Twelve times a year we need a floor for a rolling machine cabinet: it closes the cabinet from below and lets water from leaking hoses out near the rear door of the wet bay. It lies on a base frame of 40 mm square tube, 2396 long and 716 deep outside; from that frame's front left corner, cross rails are centred at 20, 975, 1133, 1684 and 2376, posts 40 square stand on both long sides, the wet bay takes the first 953, and its door is centred at 378. A rail 40 wide, which carries part of 50 kg of switchgear, stands on the floor from 1647 to 2396, 398 back from the front; nobody steps on the floor, water lies on it at times, and the cabinet should stay light.

Water and little load: that calls for thin stainless sheet. I take 304, 1.5 thick, laser-cut flat and welded to the cross rails at both ends. It weighs 2.396 × 0.660 × 1.5 × 7.9 = 19 kg; 2 mm would add 6 kg and carry nothing more that matters here.

Between the posts' inner faces there is 716 − 2 × 40 = 636. A sheet of that width would stay a plain rectangle, but it wouldn't close the cabinet: the frame's opening is 636 wide too, so the long edges would rest on nothing, and beside the tubes' corners, rounded by 4, a gap of 4 × √2 − 4 = 1.7 would let water out along both sides before it reaches the drain. So the sheet is 636 + 2 × 12 = 660 wide and laps 12 over each long tube, with notches round the posts at 20, 975, 1684 and 2376 that clear them by 0.5. That costs 0.6 kg.

The long edges are stitch-welded to the long tubes. Once the cabinet is welded, a bead of sealant closes the sheet's whole edge, round the posts and at both ends too. The sheet's top lies 1.5 above the tubes, so water could still run over its edge and out behind the cabinet's skin; in the wet bay the bead therefore stands 6 above the sheet, as a kerb. At 716 the rear door's hinge post ends 0.5 above the sheet and comes off with the rear panel: there the edge isn't welded, and the bead passes in front of the post.

The switchgear's rail lies across the cross rails at 1684 and 2376. Its load passes straight through the sheet into them, and the sheet doesn't have to bend.

One 10 mm drain hole lies 380 from the left end and 120 from the frame's rear face, just inside the wet bay's door. The floor has no slope, so a film of water stays behind and has to be wiped up.

CAD program (CadQuery, mm):

```python
"""Floor sheet, from the frame's left end and the front posts' inner faces, 40 behind the frame's front; z points up."""

import cadquery as cq

LENGTH = 2400
DEPTH = 720
SKIN, THIN = 2, 1.5  # sheet of the cabinet; of doors, guards and hoods
TUBE = 40
HALF = TUBE / 2
FRONT_Y, REAR_Y = SKIN + HALF, DEPTH - SKIN - HALF
LONG_RAIL, CROSS_RAIL = LENGTH - 2 * SKIN, REAR_Y - FRONT_Y - TUBE
FLOOR_DRAIN_D, FLOOR_DRAIN_Y = 10, CROSS_RAIL - 80
DOOR_X = (380, 1331, 2032)
POST_X = (20, 975, 1684, 2376)  # from the frame's left end
LAP, POST_PLAY = 12, 0.5  # over each long tube; round each post

result = (
    cq.Workplane("XY")
    .center(0, -LAP)
    .rect(LONG_RAIL, CROSS_RAIL + 2 * LAP, centered=False)
    .extrude(THIN)
    .cut(  # the posts stand on the long tubes
        cq.Workplane("XY")
        .pushPoints([(x, y) for x in POST_X for y in (-HALF, CROSS_RAIL + HALF)])
        .rect(TUBE + 2 * POST_PLAY, TUBE + 2 * POST_PLAY)
        .extrude(THIN)
    )
    .cut(
        cq.Workplane("XY")
        .center(DOOR_X[0], FLOOR_DRAIN_Y)
        .circle(FLOOR_DRAIN_D / 2)
        .extrude(THIN)
    )
)
```
